A crawler's electronics box needs a cover that keeps out spray to IP65 and carries a 0.6 kg camera tower. The box is 304 × 184 mm outside with 6.5 mm walls, a 2 mm sealing cord in its rim, and wiring that rises about 12 mm above it. From the box's centre, its M4 threads lie at 0 and ±73 mm along, 88 to each side; at ±146 along, 85.7 to each side; and at the rear 148 along, 20 to each side. The wall thickens to a boss of 8.2 mm radius round each thread, and the cord runs inside the threads, 2.8 mm from the wall's inner face. The tower's flat foot, 100 mm across, is centred 105 mm to the front and takes four M4 screws from below on a 72 mm circle at 45°; its cables come down at its centre and 35 mm behind that. Forty a year.

The tower needs a stiff, flat seat and the cord an even rim, so I mill the cover from 6061 plate and not from folded sheet.

It is 21 mm high and hollowed 18 mm from below, which leaves a 3 mm roof. The tower's screw heads hang 4 mm into that room and still clear the wiring. The hollow follows the screw bosses, so the rim presses on the cord all the way round.

Most threads lie only 4 mm from the box's edge, and an 8 mm counterbore there would break out. The outline therefore swells by about 3 mm round each screw. The counterbores are 4.2 mm deep and sink the heads.

Under the tower's foot a groove for 1.5 mm cord runs at 89.5 mm mean diameter, outside the screws and cable holes, so these need no seals of their own. It is 1.15 mm deep and leaves 1.85 mm of roof.

The model, in build123d:

```python
"""Lid. The origin lies at the height of the box's rim, 4 mm in front of the box's centre; x points to the rear and z up."""

from collections import namedtuple
from math import atan2, cos, degrees, radians, sin
from build123d import *

BODY_FRONT = -148
BODY_REAR = 156
BODY_Y = 92
BODY_L, BODY_MID = BODY_REAR - BODY_FRONT, (BODY_REAR + BODY_FRONT) / 2
LID_Z = 130
TOP_Z = 151
WALL, FLOOR, BOSS_R, LID_BOSS_R = 6.5, 3, 8.2, 7
LID_SCREWS = [(BODY_MID + 73 * k, s * (BODY_Y - (6.3 if abs(k) == 2 else 4))) for k in range(-2, 3) for s in (-1, 1)] + [(BODY_REAR - 4, s * 20) for s in (-1, 1)]
DOME_X = -101
ROD_PCD = 72
SERVO_LEAD_X = 35
G_QUARTER = 13.16  # ISO 228 G1/4
PITCHES = {2.5: 0.45, 3: 0.5, 4: 0.7, 5: 0.8, 6: 1, 8: 1.25, 10: 1.5, 12: 1.75, G_QUARTER: 1.337, 14: 1, 16: 1.5, 20: 1.5, 23: 1}
LEADS = {"ream": 0.3, "bore": 0.6}  # lead-in chamfers
GROOVES = {1.5: (2, 1.15), 2: (2.7, 1.5)}  # O-ring cord: width and depth of its groove
Z = Vector(0, 0, 1)
Holes = namedtuple("Holes", "kind d depth at up through", defaults=(Z, False))


def pilot(h):
    """Diameter and depth that are drilled before a tap or reamer."""
    if h.kind == "tap":
        return round(h.d - PITCHES[h.d] + 0.001, 1), h.depth + (0 if h.through else 3 * PITCHES[h.d])
    if h.kind == "ream":
        return round(h.d - (0.2 if h.d < 13 else 0.5), 1), h.depth + (0 if h.through else 1)
    return h.d, h.depth


def sink(holes):
    """Cuts the holes in the part that is being built."""
    for h in holes:
        r, lead, (core, deep) = h.d / 2, LEADS.get(h.kind, 0), pilot(h)
        wall = [(r + lead, 0), (r, -lead)] if lead else [(r, 0)]
        wall += [] if h.kind == "sink" else [(r, -h.depth)]
        wall += [(core / 2, -h.depth), (core / 2, -deep)] if deep > h.depth else []
        point = 0.3 * core if h.kind in ("drill", "tap") and not h.through else 0
        tool = Solid.revolve(Face(Wire.make_polygon([(a, 0, b) for a, b in [(0, 0), *wall, (0, -deep - point)]])), 360, Axis.Z)
        with Locations(*[Plane(p, z_dir=h.up).location for p in h.at]):
            add(tool, mode=Mode.SUBTRACT)


def level(points, z):
    return [(x, y, z) for x, y in points]


def swung(x, y, angle):
    a = radians(angle)
    return x * cos(a) - y * sin(a), x * sin(a) + y * cos(a)


def bolt_circle(d, count, first=0):
    return [swung(d / 2, 0, first + 360 * k / count) for k in range(count)]


def box_room(gap):
    """The room inside box and lid, between the screws' bosses."""
    with BuildSketch() as room:
        with Locations((BODY_MID, 0)):
            Rectangle(BODY_L - 2 * WALL, 2 * (BODY_Y - WALL))
        with Locations(*[Location((x, y, 0), (0, 0, degrees(atan2(y, 0)) if abs(y) > 50 else 0)) for x, y in LID_SCREWS]):
            Circle(BOSS_R, mode=Mode.SUBTRACT)
        fillet(room.vertices(), 6.5)
    return Sketch([Face(room.face().outer_wire().offset_2d(gap))]) if gap else room.sketch


LID_H = TOP_Z - LID_Z
ROD_SPOTS = bolt_circle(ROD_PCD, 4, 45)
DOME_SEAL_D = 88
LID_HOLES = [
    Holes("drill", 4.5, LID_H, level(LID_SCREWS, LID_H), through=True),
    Holes("flat", 8, 4.2, level(LID_SCREWS, LID_H)),
    Holes("drill", 4.5, FLOOR, [(DOME_X + x, y, LID_H) for x, y in ROD_SPOTS], through=True),
    Holes("drill", 12, FLOOR, [(DOME_X + x, 0, LID_H) for x in (0, SERVO_LEAD_X)], through=True),
]
holes = LID_HOLES

with BuildPart() as lid:
    with BuildSketch() as rim:
        with Locations((BODY_MID, 0)):
            RectangleRounded(BODY_L, 2 * BODY_Y, 2)
        with Locations(*[Location((x, y, 0), (0, 0, degrees(atan2(-y, -x)))) for x, y in LID_SCREWS if 70 < abs(y) < BODY_Y - 5]):
            Circle(LID_BOSS_R + 2)
        with Locations(*[Location((x, y, 0), (0, 0, degrees(atan2(-y, -x)))) for x, y in LID_SCREWS]):
            Circle(LID_BOSS_R)
        fillet(rim.vertices(), 6.5)
    extrude(amount=LID_H)
    extrude(box_room(0), LID_H - FLOOR, mode=Mode.SUBTRACT)
    width, depth = GROOVES[1.5]
    with BuildSketch(Plane.XY.offset(LID_H)):
        with Locations((DOME_X, 0)):
            Circle((DOME_SEAL_D + 1.5 + width) / 2)
            Circle((DOME_SEAL_D + 1.5 - width) / 2, mode=Mode.SUBTRACT)
    extrude(amount=-depth, mode=Mode.SUBTRACT)
    sink(holes)

result = lid.part
```
